A pressure gauge hangs on the side of a vacuum chamber and needs a port there. Distances run outward from the wall's outer face.

- Chamber wall: stainless 304, 5 mm thick, with a 19 mm hole. Nothing may stand proud inside.
- Gauge: standard KF16 flange (ISO 2861), 30 mm in diameter with a 17.2 mm recess and a 15 degree back. It weighs 0.34 kg and reaches 115 mm from its own face. The centring ring holds the faces 3.9 mm apart.
- The gauge's 55 mm head starts 30 mm from its face. It must stay outside the inner face of the cabinet's wall, at 57.3 mm, which has a 58 mm hole for it.
- The hinged clamp reaches 6 mm behind the port's face and is closed by hand between chamber and cabinet.
- Vacuum to 0.05 mbar; traces of oxygen plasma.
- 150 needed yearly.

I turn the port in one piece from 304 bar, with the KF16 face at one end and a spigot for the chamber's wall at the other. Made from a flange and a tube, it would need a second vacuum weld.

The spigot is 18.8 mm in diameter and 5 mm long, so it fills the 19 mm hole and ends flush inside. Behind it the body grows to 20 mm. That small shoulder stops on the wall and sets the depth before welding.

The face stands 25 mm outside the wall. This leaves 19 mm between wall and clamp for fingers and for the torch. It also puts the gauge's head at 25 + 3.9 + 30 = 58.9 mm, just past the cabinet wall's inner face.

The bore is 15 mm. The gauge's weight acts about 100 mm out, and 3.3 x 100 / 390 gives less than 1 MPa in the spigot, its thinnest section.

CAD program (build123d, mm):

```python
"""Gauge stub. z = 0 is the KF16 face and z runs toward the chamber, whose wall has its outer face at z = 25."""

import math
from build123d import *

WALL = 5
KF16 = (30, 17.2)
KF_RIM = 3
KF_RECESS = 2.5
KF_TAPER = 15
GAUGE_STUB_L = 30
GAUGE_TUBE, GAUGE_BORE, GAUGE_SPIGOT = 20, 15, 18.8


def outline(*corners):
    """A polygon; a third number rounds that corner."""
    points = [c[:2] for c in corners]
    if sum(a[0] * b[1] - a[1] * b[0] for a, b in zip(points, points[1:] + points[:1])) < 0:
        points.reverse()
    with BuildSketch(mode=Mode.PRIVATE) as sketch:
        Polygon(*points, align=None)
        for u, v, radius in (c for c in corners if len(c) == 3):
            fillet(sketch.vertices().sort_by_distance((u, v, 0))[0], radius)
    return sketch.sketch


def turn(*profile, mode=Mode.ADD):
    """Revolves a profile of (diameter, z) about Z; a third number rounds that corner."""
    revolve(Plane.XZ * outline(*[(d / 2, *rest) for d, *rest in profile]), Axis.Z, mode=mode)


def kf_profile(size, tube, bore):
    """An ISO 2861 flange with its face on z = 0, from the bore round to the tube."""
    outside, recess = size
    back = KF_RIM + (outside - tube) / 2 * math.tan(math.radians(KF_TAPER))
    return [(bore, KF_RECESS), (recess, KF_RECESS), (recess, 0), (outside, 0), (outside, KF_RIM), (tube, back)]


with BuildPart() as stub:
    turn(*kf_profile(KF16, GAUGE_TUBE, GAUGE_BORE), (GAUGE_TUBE, GAUGE_STUB_L - WALL), (GAUGE_SPIGOT, GAUGE_STUB_L - WALL), (GAUGE_SPIGOT, GAUGE_STUB_L), (GAUGE_BORE, GAUGE_STUB_L))

result = stub.part
```
